We need the right-hand aileron for a light unmanned aircraft, 100 a year. It fills an opening in the wing from y 1,015 to 1,350 mm, swings 20° up and down about a line 55 mm ahead of the trailing edge, and continues the wing's section, which is 14.5 mm thick at that line.

At both ends of the opening a polymer bush, 3 mm long, takes a 2 mm steel pin. The pins are 18 mm long, and can only be fitted once the aileron stands in its opening. At y 1,056 a metal horn, 1.5 mm thick, drives it from below; its link pulls 17 mm under the hinge line. At full speed the air asks for 0.29 N m. A web closes the wing 11 mm ahead of the hinge line.

The link's pull is 0.29 / 0.017 = 17 N at one point near the inner end, so the aileron has to be stiff in torsion, yet light. A closed, hollow section does that. I sinter it in PA12 with walls of 0.9 mm and four 1 mm cross walls, one of them at the horn.

The nose is a half round about the hinge line, so its gap to the wing stays the same through the whole swing. Each end stands 1 mm clear of the opening.

The pins can't go in from the ends, because the wing is in the way. Each is laid in a slot from below and pushed outward into its bush, and 10 mm of it stays in the aileron. Its hole there is 2.2 mm wide, so a loose pin could slide back and let the aileron go: once in place, each pin is glued to the aileron from its slot, and the bush is kept free of glue. The horn's foot is glued into a slot 1.8 mm wide, with solid nylon round it. A 4.2 mm hole along the whole span links the cells and lets the powder out.

The model, in build123d:

```python
"""Right aileron."""

import functools
import math
from build123d import *

SIDES = (1, -1)  # right, left
PRINT_WALL = 0.9
CHORD = 283
TIP_Y = 1358
TAPER_Y = 1035
TIP_SWEEP = 62
UPPER, LOWER = 0.16, 0.066  # each side of the chord is half a four-digit section of this thickness
SKIN, SEAM = 0.62, 0.07
HINGE_X = 228
AILERON_Y = (1015, 1350)
END_GAP = 1
HINGE_PIN = 18
PIN_DEPTH = 10
PIN_SEAT = 7
AILERON_SERVO_Y = 1056


def block(x, y, z, mode=Mode.ADD, at=Location()):
    """A box between these limits, on the piece being built."""
    with Locations(at * Pos(sum(x) / 2, sum(y) / 2, sum(z) / 2)):
        Box(abs(x[1] - x[0]), abs(y[1] - y[0]), abs(z[1] - z[0]), mode=mode)


def boss(d, start, end, mode=Mode.ADD, at=Location()):
    """A cylinder from one point to another, on the piece being built."""
    way = Vector(end) - Vector(start)
    with Locations(at * Plane(origin=start, z_dir=way).location):
        Cylinder(d / 2, way.length, align=(Align.CENTER, Align.CENTER, Align.MIN), mode=mode)


def bore(d, start, end, at=Location()):
    boss(d, start, end, Mode.SUBTRACT, at)


def both(half):
    return -half, half


def steps(start, end, count):
    return [start + (end - start) * k / count for k in range(count + 1)]


def curve(points):
    return Edge.make_spline([Vector(p) for p in points], parameters=list(range(len(points))))


def closed(*edges):
    """A wire through these edges in turn, with straight lines across the gaps."""
    links = [(a @ 1, b @ 0) for a, b in zip(edges, edges[1:] + edges[:1])]
    return Wire([e for edge, (a, b) in zip(edges, links) for e in ([edge, Edge.make_line(a, b)] if (a - b).length > 1e-4 else [edge])])


def foil(f):
    """Half thickness of a four-digit section of unit thickness, at this share of its chord."""
    return 5 * (0.2969 * math.sqrt(f) - 0.126 * f - 0.3516 * f ** 2 + 0.2843 * f ** 3 - 0.1036 * f ** 4)


def sweep_back(y):
    return TIP_SWEEP * (max(abs(y) - TAPER_Y, 0) / (TIP_Y - TAPER_Y)) ** 2


def skin_z(x, y, up, wall=0.0):
    """Height of the wing's upper (1) or lower (-1) surface, one wall in."""
    chord = CHORD - sweep_back(y)

    def height(at):
        f = (at - sweep_back(y)) / chord
        return SEAM + (UPPER if up > 0 else LOWER) * chord * foil(f) + SKIN * f
    return up * (height(x) - wall * math.hypot(1, (height(x + 0.01) - height(x)) / 0.01))


HINGE_Z = round((skin_z(HINGE_X, 0, 1) + skin_z(HINGE_X, 0, -1)) / 2, 1)


def surface_outline(y, wall=0.0):
    """Section of a flap or aileron: round about its hinge, then the wing's own lines."""
    end = max(x for x in steps(HINGE_X, CHORD, 55) if not wall or skin_z(x, y, 1, wall) - skin_z(x, y, -1, wall) > 1.2)
    top, bottom = (curve([(x, y, skin_z(x, y, up, wall)) for x in steps(HINGE_X, end, 4)[::up]]) for up in SIDES)
    a, b = bottom @ 1, top @ 0
    return closed(top, bottom, Edge.make_three_point_arc(a, (a + b) / 2 - Vector((b - a).length / 2, 0, 0), b))


def control_surface(span, horn_y):
    start, end = span[0] + END_GAP, span[1] - END_GAP
    ends = ((start, 1), (end, -1))
    walls = sorted([horn_y] + [y for y in steps(start, end, 4)[1:-1] if abs(y - horn_y) > 20])
    with BuildPart() as room:
        add(Solid.make_loft([surface_outline(y, PRINT_WALL) for y in (start + 1.2, end - 1.2)]))
        for y in walls:
            block((HINGE_X - 10, CHORD), (y - 0.5, y + 0.5), both(20), Mode.SUBTRACT)
        block((HINGE_X + 0.5, HINGE_X + 20), (horn_y - 2.5, horn_y + 2.5), both(20), Mode.SUBTRACT)
        for y, way in ends:
            block((HINGE_X - 10, HINGE_X + 4), (y, y + way * PIN_SEAT), both(20), Mode.SUBTRACT)
            block((HINGE_X - 2.2, HINGE_X + 2.2), (y, y + way * (PIN_SEAT + HINGE_PIN + 2)), (-20, HINGE_Z + 2.4), Mode.SUBTRACT)
    with BuildPart() as surface:
        add(Solid.make_loft([surface_outline(y) for y in (start, end)]))
        add(room.part, mode=Mode.SUBTRACT)
        bore(4.2, (HINGE_X + 24, start - 1, 1.7), (HINGE_X + 24, end + 1, 1.7))  # lets the powder out
        for y, way in ends:  # each pin is laid in a slot from below and pushed out into its bush, then glued; warmed, it is drawn the same way
            bore(2.2, (HINGE_X, y - way, HINGE_Z), (HINGE_X, y + way * PIN_DEPTH, HINGE_Z))
            block((HINGE_X - 1.2, HINGE_X + 1.2), (y + way * PIN_SEAT, y + way * (PIN_SEAT + HINGE_PIN + 0.8)), (-20, HINGE_Z + 1.3), Mode.SUBTRACT)
        block((HINGE_X + 1.9, HINGE_X + 17.1), (horn_y - 0.9, horn_y + 0.9), (-20, HINGE_Z + 2), Mode.SUBTRACT)
    return surface.part


@functools.cache
def make_right_aileron():
    return control_surface(AILERON_Y, AILERON_SERVO_Y)


result = make_right_aileron()
```
